Two motor leads run aft along each side of a paddy robot's deck, and each parts at a sealed in-line plug. This cover holds both plug pairs; two a robot, 100 a year.

Datum: on the deck, midway between the plugs; x along the leads.
- Plug pairs: 11 mm across, 80 long, axes at y ±9.5, z 28.5. Leads: 5 mm.
- They lie on a stand whose table is 80.5 x 33.5 mm, with its top at z 23 and its underside at z 21.
- Fixing points in the deck below, through the stand, at x ±14, y 0, for 4.2 mm tapping screws.
- A tug on a lead must not part its plugs.
- Its lower edge stays at least 15 mm above the deck, which is often awash.
- A box wall stands 21 mm from the datum on one side.
- It must come off without unplugging anything.

To lift off over plugged leads it has to be open below, so it is a cap: 85 x 38 mm, from z 18 to 42, with 2 mm walls that drop over the stand's table with 0.25 mm of play all round.

Each end wall has two slots, 5.6 mm wide and open downward. A 5 mm lead passes; an 11 mm plug doesn't, so a tug ends on the wall instead of on the contacts. Inside there is 81 mm for the 80 mm pair, so the halves can't slide apart.

Two cross ribs at x ±14 reach down over the plugs and hold them on the table. In the middle of each rib a boss stands on the table and takes the screw, so tightening doesn't bend the cap. The screw heads sink below the top face.

Printing in ASA suits this hollow shape and the sun. It lies on its top, which gives the visible face the bed's finish; only the screw seats need supports.

The part in build123d (millimetres):

```python
"""Cable guide. Origin on the deck. It goes over the two plugged leads: its ribs hold them down, and its end walls keep the plugs from pulling apart."""

from build123d import *

AFT = (1, 0, 0)
UP = (0, 0, 1)
CUT = Mode.SUBTRACT
CLEAR = {2.2: 2.6, 2.9: 3.3, 3: 3.4, 4: 4.5, 4.2: 4.6, 5: 5.5, 6: 6.6}  # clearance holes
GUIDE_SIZE = (85, 38, 24)
GUIDE_LIFT = 18
GUIDE_LANE = 9.5
GUIDE_SLOT = 5.6
GUIDE_WALL = 2
GUIDE_SCREW = 14
GUIDE_SEAT = 38
STAND_H = 23
PLUG_PAIR_D, PLUG_PAIR_L = 11, 80  # each motor lead parts at a sealed plug and socket inside the guide
LEAD_Z = STAND_H + PLUG_PAIR_D / 2


def facing(point, way, x=None):
    return Location(Plane(origin=point, z_dir=way, x_dir=x))


def boss(point, way, d, length, mode=Mode.ADD):
    with Locations(facing(point, way)):
        Cylinder(d / 2, length, align=(Align.CENTER, Align.CENTER, Align.MIN), mode=mode)


def bore(point, way, d, depth, lead=0):
    boss(point, way, d, depth, CUT)
    if lead:
        with Locations(facing(point, way)):
            Cone(d / 2 + lead, d / 2, lead, align=(Align.CENTER, Align.CENTER, Align.MIN), mode=CUT)


def block(xs, ys, zs, mode=Mode.ADD):
    with Locations((min(xs), min(ys), min(zs))):
        Box(*(abs(b - a) for a, b in (xs, ys, zs)), align=Align.MIN, mode=mode)


def slab(size, radius, z0, z1, at=(0, 0), taper=0, mode=Mode.ADD):
    with BuildSketch(Plane.XY.offset(z0)) as sketch:
        with Locations(at):
            RectangleRounded(*size, radius)
    extrude(sketch.sketch, z1 - z0, taper=taper, mode=mode)


def grown(size, by):
    return size[0] + 2 * by, size[1] + 2 * by


(length, width, height), room = GUIDE_SIZE, PLUG_PAIR_D / 2 + 0.2
top = GUIDE_LIFT + height
with BuildPart() as guide:
    slab((length, width), 3, GUIDE_LIFT, top)
    chamfer(guide.faces().sort_by(Axis.Z)[-1].edges(), 1)
    slab(grown(GUIDE_SIZE, -GUIDE_WALL), 1, GUIDE_LIFT, top - GUIDE_WALL, mode=CUT)
    for x in (-GUIDE_SCREW, GUIDE_SCREW):
        block((x - GUIDE_WALL / 2, x + GUIDE_WALL / 2), (1 - width / 2, width / 2 - 1), (LEAD_Z, top - 1))
        boss((x, 0, STAND_H), UP, 12, top - 1 - STAND_H)
        bore((x, 0, STAND_H), UP, CLEAR[4.2], height)
        bore((x, 0, GUIDE_SEAT), UP, 8.6, height)
    for y in (-GUIDE_LANE, GUIDE_LANE):
        for half, r in ((length, GUIDE_SLOT / 2), (PLUG_PAIR_L / 2, room)):
            bore((-half, y, LEAD_Z), AFT, 2 * r, 2 * half)
            block((-half, half), (y - r, y + r), (0, LEAD_Z), CUT)

result = guide.part
```
